The fixed table of a 3 m sheet shear carries the lower blade. It is open underneath, and the cut tries to twist it. This part closes it from below.

Datum: x from the machine's middle, y = 0 at the cutting edge (rear positive), z from the floor.

- Bed plate, 40 thick and 360 high: front face at y = -41, lower edge at z = 560.
- Front plate, 10 thick: rear face at y = -415, lower edge at z = 470.
- Top plate, 10 thick, at z = 880 to 890.
- Side plates: inner faces at x = ±1720.
- Four ribs, 10 thick, at x = ±400 and ±1200, with lower edges at z = 578. They can't be reached from inside once this part is on.
- Load: 11.7 kN of thrust at mid-length, 190 above the table's mid-height.
- A hand with a socket must reach nuts at x = ±1700, y = -75, z = 694 to 714 from below.
- 60 a year, indoors.

Twist decides this part. Left open, the table's torsion constant is about 7.9e6 mm⁴, nearly all of it from the 40 mm bed. Half the thrust moment, 1.1 kNm, over 1720 mm would then turn the middle by 0.003 rad, some 0.6 mm at the cutting edge. Closed to a box, the section is dozens of times stiffer, even with a thin floor.

So it is a flat S235 plate, 8 mm thick, laser cut to 3440 x 374 mm to fill the space between bed, front plate and sides. It lies against the ribs' lower edges.

The ribs can't be welded from inside any more, so three slots, 8 mm wide and 68 long, lie under each rib. The weld is laid through them from below.

Each rear corner has a notch of 160 x 150 mm for the hand and socket. Its inner corner is rounded to 30 mm, so that the opening doesn't start a crack.

The model, in build123d:

```python
"""Table floor. Closes the table to a box, so that the cut's thrust doesn't twist the blades apart.

x and y are the brief's; z = 0 is the plate's underside, which lies at the brief's z = 570.
"""

from build123d import *

PZ = (0, 0, 1)
CUT = Mode.SUBTRACT


def spaced(count, pitch):
    return [(k - (count - 1) / 2) * pitch for k in range(count)]


FRAME_X = 1720
FRONT_Y = -425
APRON_T = 10
BED_Y = -41
RIB_X = spaced(4, 800)
BELLY_T = 8


def outline(plane, corners):
    """A sketch through corners (u, v) or (u, v, radius)."""
    with BuildSketch(plane) as sketch:
        with BuildLine():
            Polyline(*[corner[:2] for corner in corners], close=True)
        make_face()
        for u, v, radius in (corner for corner in corners if len(corner) == 3):
            fillet(sketch.vertices().sort_by_distance((u, v, 0))[0], radius)
    return sketch.sketch


def along_z(corners, z0, z1, mode=Mode.ADD, frame=Pos()):
    plane = Plane(frame).offset(z0)
    extrude(outline(plane, corners), z1 - z0, dir=plane.z_dir, mode=mode)


def slot(width, start, end, depth, way):
    """A round-ended slot between two centres, sunk that way."""
    start, end = Vector(start), Vector(end)
    with BuildSketch(Plane((start + end) / 2, end - start, way)) as sketch:
        SlotCenterToCenter((end - start).length, width)
    extrude(sketch.sketch, depth, dir=way, mode=CUT)


front, reach, hand = FRONT_Y + APRON_T, FRAME_X - 160, BED_Y - 150  # a hand reaches the spring nuts at each end
with BuildPart() as p:
    along_z([(-FRAME_X, front), (FRAME_X, front), (FRAME_X, hand), (reach, hand, 30), (reach, BED_Y), (-reach, BED_Y), (-reach, hand, 30), (-FRAME_X, hand)], 0, BELLY_T)
    for x in RIB_X:  # for slot welds to the ribs
        for y in spaced(3, 120):
            slot(BELLY_T, (x, (front + BED_Y) / 2 + y - 30, 0), (x, (front + BED_Y) / 2 + y + 30, 0), BELLY_T, PZ)

result = p.part
```
